- The fixed body of an optical encoder: it holds the spindle's bearings and the detector in line. z = 0 is the front bearing's front face; sizes in mm.
- Two bearings 10 x 19 x 5, at z 0 to 5 and 8.5 to 13.5, with a spring between them that pushes both outward. Retaining compound holds their outer rings. Behind them the spindle is 12 across.
- Detector board on a flat face at z 14.5: dowels of 2 at (±9.5, -11.5), M2 screws at (±8.2, -17), six solder joints round (0, -19.6).
- A dust ring, 43.6 inside and 46 outside, laps that face by 1. Three M2 screws at radius 18.8, at 90°, 210° and 330°.
- Two upright spring ears, 8 wide, at x = ±22 stop it turning: M2.5 screws at z 8.
- Cover inside: about 53 across. Motor face at z -1.5, near 100 °C.
- 50,000 a year.

What matters is that both bearings share one axis and that the detector sits square to it. Both seats are therefore one straight bore of 19.02 mm, turned from the front; the 0.02 mm over the bearings is room for the retaining compound. It ends at a lip 1 mm thick, which takes the rear bearing's push. The lip's 16.6 mm hole clears the spindle. The board's face is then turned with the part held by that bore, and so is the skirt's outside, which has no draft.

The rest is an A380 die casting, which suits the volume and the thin walls. A 3 mm deck carries the board, and the bearing hub under it has a wall of 2.2 mm. A skirt of the same thickness stiffens the deck and starts 4 mm up, well off the hot motor face.

Two bosses inside the skirt give the M2.5 screws their thread. Flats milled at x = ±22 seat the ears. A relief 1 mm deep in the deck keeps the solder joints off the metal.

The rim is turned to 43.4 mm, so the dust ring centres on it with 0.1 mm of play a side.

The model, in FreeCAD:

```python
"""Encoder base. z = 0 is the front bearing's front face.

A size that ends in _AT is counted from the motor's mounting face, 78.5 mm in front of that.
"""

import math
import FreeCAD as App
import Part
from FreeCAD import Vector

M2 = 2
M2_5 = 2.5
DOWEL_D = 2
DRAFT = 1
CORE_DRAFT = 3
LEAD_IN = 0.4
BOND_GAP = 0.02
CAST_R = 1.2
ENCODER_BEARING = (10, 19, 5)
BASE_D, BASE_AT, SKIRT_AT, DECK_AT, DECK_T, SKIRT_T = 46, 78.5, 82.5, 93, 3, 2.2
BASE_HUB_D = 23.4
BASE_LIP_D = 16.6
BASE_LIP_T = 1
ENCODER_SCREW_R, BOARD_SCREW_ANGLES = 18.8, (90, 210, 330)
DUST_RING_ID = 43.6
DUST_RING_LAP = 1
DETECTOR_SCREWS = [(-8.2, -17), (8.2, -17)]
DETECTOR_DOWELS = [(-9.5, -11.5), (9.5, -11.5)]
ANCHOR_D = 6
EAR_R = 22
EAR_SCREW_AT = 86.5
EAR_BOSS_T = 5
UP = Vector(0, 0, 1)
DOWN = Vector(0, 0, -1)


def polar(radius, angle):
    return radius * math.cos(math.radians(angle)), radius * math.sin(math.radians(angle))


def lean(height, angle=DRAFT):
    return height * math.tan(math.radians(angle))


BOARD_SCREWS = [polar(ENCODER_SCREW_R, a) for a in BOARD_SCREW_ANGLES]


def half_section(points):
    """The section to revolve, from (radius, z)."""
    corners = [Vector(r, 0, z) for r, z in points]
    return Part.Face(Part.makePolygon(corners + corners[:1]))


def rounded_rectangle(centre, length, width, radius):
    """A closed wire, parallel to XY."""
    x, y = length / 2 - radius, width / 2 - radius
    arcs = [Part.makeCircle(radius, centre + Vector(u, v, 0), UP, start, start + 90)
            for u, v, start in ((x, y, 0), (-x, y, 90), (-x, -y, 180), (x, -y, 270))]
    edges = []
    for i, arc in enumerate(arcs):
        edges += [Part.makeLine(arcs[i - 1].Vertexes[-1].Point, arc.Vertexes[0].Point), arc]
    return Part.Wire(edges)


def drafted_block(centre, length, width, radius, height, angle):
    """A rounded block that widens upward from its base."""
    grow = lean(height, angle)
    bottom = rounded_rectangle(centre, length, width, radius)
    top = rounded_rectangle(centre + Vector(0, 0, height), length + 2 * grow, width + 2 * grow, radius + grow)
    return Part.makeLoft([bottom, top], True, True)


def seat(diameter, mouth, floor):
    """The contour of a bored seat, from its chamfered mouth to its floor."""
    way = math.copysign(LEAD_IN, floor - mouth)
    return [(diameter / 2 + LEAD_IN, mouth), (diameter / 2, mouth + way), (diameter / 2, floor)]


BASE_H, SKIRT_Z = DECK_AT - BASE_AT, SKIRT_AT - BASE_AT
BASE_SEAT = [*seat(ENCODER_BEARING[1] + BOND_GAP, 0, BASE_H - BASE_LIP_T), (BASE_LIP_D / 2, BASE_H - BASE_LIP_T), (BASE_LIP_D / 2, BASE_H)]


def steps(*stages):
    """The contour of a turned outside from its end inward; each stage is (diameter, from, to) and starts with a chamfer."""
    points = []
    for diameter, start, stop in stages:
        way = math.copysign(LEAD_IN, stop - start)
        if points and diameter / 2 - points[-1][0] < 2 * LEAD_IN:  # a low step: a square face, then a gentle cone
            points += [((diameter - LEAD_IN) / 2, start), (diameter / 2, start + 2 * way), (diameter / 2, stop)]
        else:
            points += [(diameter / 2 - LEAD_IN, start), (diameter / 2, start + way), (diameter / 2, stop)]
    return points


BASE_RIM = steps((DUST_RING_ID - 0.2, BASE_H, BASE_H - DUST_RING_LAP - 0.3))
BASE_SKIRT = steps((BASE_D, SKIRT_Z, BASE_RIM[-1][1]))
EAR_SEATS = [App.Placement(Vector(side * EAR_R, 0, EAR_SCREW_AT - BASE_AT), App.Rotation(UP, Vector(side, 0, 0))) for side in (-1, 1)]


def encoder_base_body():
    """A deck with a bearing hub, and a skirt with a boss for each ear of the leaf spring."""
    inner, under = BASE_D / 2 - SKIRT_T, BASE_H - DECK_T
    section = half_section([(inner, SKIRT_Z), *BASE_SKIRT, *BASE_RIM[::-1], *BASE_SEAT[::-1], (BASE_HUB_D / 2, 0),
                            (BASE_HUB_D / 2 + lean(under, CORE_DRAFT), under),
                            (inner - lean(under - SKIRT_Z, CORE_DRAFT), under)])
    body = section.revolve(Vector(0, 0, 0), UP, 360)
    corners = [e for e in body.Edges if all(abs(v.Z - under) < 1e-4 for v in e.Vertexes)]
    body = body.makeFillet(CAST_R, corners)

    length = EAR_BOSS_T - 0.5
    middle = EAR_R - EAR_BOSS_T + length / 2
    bosses = [drafted_block(Vector(side * middle, 0, SKIRT_Z), length, ANCHOR_D, 1, under - SKIRT_Z, CORE_DRAFT)
              for side in (-1, 1)]
    return body.multiFuse(bosses).removeSplitter()


def detector_relief():
    """The room in the deck under the detector board's solder joints."""
    return drafted_block(Vector(0, -15.6, BASE_H - 1), 11, 10, 1.5, 2, 2 * CORE_DRAFT)


base = encoder_base_body().cut(detector_relief())

for place in EAR_SEATS:
    flat = Part.makeBox(BASE_D, BASE_D, SKIRT_T, Vector(-BASE_D / 2, -BASE_D / 2, 0))
    hole = Part.makeCylinder(M2_5 / 2, EAR_BOSS_T + 1, Vector(0, 0, 0), DOWN)
    for tool in (flat, hole):
        base = base.cut(tool.transformed(place.toMatrix()))

for places, diameter in ((BOARD_SCREWS + DETECTOR_SCREWS, M2), (DETECTOR_DOWELS, DOWEL_D)):
    for x, y in places:
        base = base.cut(Part.makeCylinder(diameter / 2, DECK_T + CAST_R, Vector(x, y, BASE_H), DOWN))

result = base.removeSplitter()
Part.show(result)
```
